Four of these bring supply, ground and two signals from a throttle's plug to its position sensor's circuit board. Each is held by the plastic lid moulded round it. Distances y run from the blade's tip toward the lid.

- The plug takes 1.5 x 0.8 mm blades at 4 mm pitch, free for 10 mm.
- The lid's plastic lies at y 18.5 to 21.3, and round the blade it starts at y 10.
- The board lies flat on the lid's inner face, from y 17.5 to 18.5. It has a 1.9 mm round hole for each terminal, 19.2 mm below the blade, and is soldered on the face away from the lid.
- Current: about 5 mA at 5 V.
- -40 to 140 °C, with engine vibration.
- 800,000 a year.

Current hardly matters at 5 mA; the plug's blade sets the section. Brass strip, C260 and tinned for contact and solder, is 0.76 mm thick and 1.5 wide throughout. Its diagonal of 1.7 mm passes the 1.9 mm hole.

The strip runs straight from the plug to the middle of the lid, turns down for 19.2 mm inside the plastic, and turns back through the board. It never leaves its own 4 mm lane, so all four are alike and one progressive die makes them.

The bends have a 0.8 mm inner radius. The second ends 0.2 mm before the board, so only straight metal stands in the hole. The pin comes 1.5 mm out of the far face, enough for a solder fillet. Chamfers of 0.4 mm at both tips help the plug and the board to slide on.

CAD program (CadQuery, mm):

```python
"""Sensor terminal."""

import cadquery as cq

SHROUD = (-57.7, 63.4)
BLADE_W = 1.5
BLADE_T = 0.76
BLADE_Y = 41
BLADE_R = 0.8
BLADE_TIP = 0.4
LEAD_Y, SENSOR_END = 60.9, (44.2, 57)  # places in the whole throttle, where the blade's tip is at y 41; the pin's tip is given by its z and y

end = SENSOR_END
w, t = BLADE_W / 2, BLADE_T / 2
run_y = LEAD_Y - BLADE_Y
pin_y, pin_z = end[1] - BLADE_Y, end[0] - SHROUD[1]

# The blade, the run down inside the lid, and the pin through the board. The origin is at the blade's tip.
part = (
    cq.Workplane("YZ", origin=(-w, 0, 0))
    .polyline([
        (0, t),
        (run_y + t, t),
        (run_y + t, pin_z - t),
        (pin_y, pin_z - t),
        (pin_y, pin_z + t),
        (run_y - t, pin_z + t),
        (run_y - t, -t),
        (0, -t),
    ])
    .close()
    .extrude(BLADE_W)
)

# The bends, inside and outside
part = part.edges("|X").edges(">>Y[-2]").fillet(BLADE_R)
part = part.edges("|X").edges(">Y").fillet(BLADE_R + BLADE_T)

# The tips of the blade and the pin
part = part.edges("|Z").filter(lambda e: abs(e.Length() - BLADE_T) < 0.01).chamfer(BLADE_TIP)

result = part
```
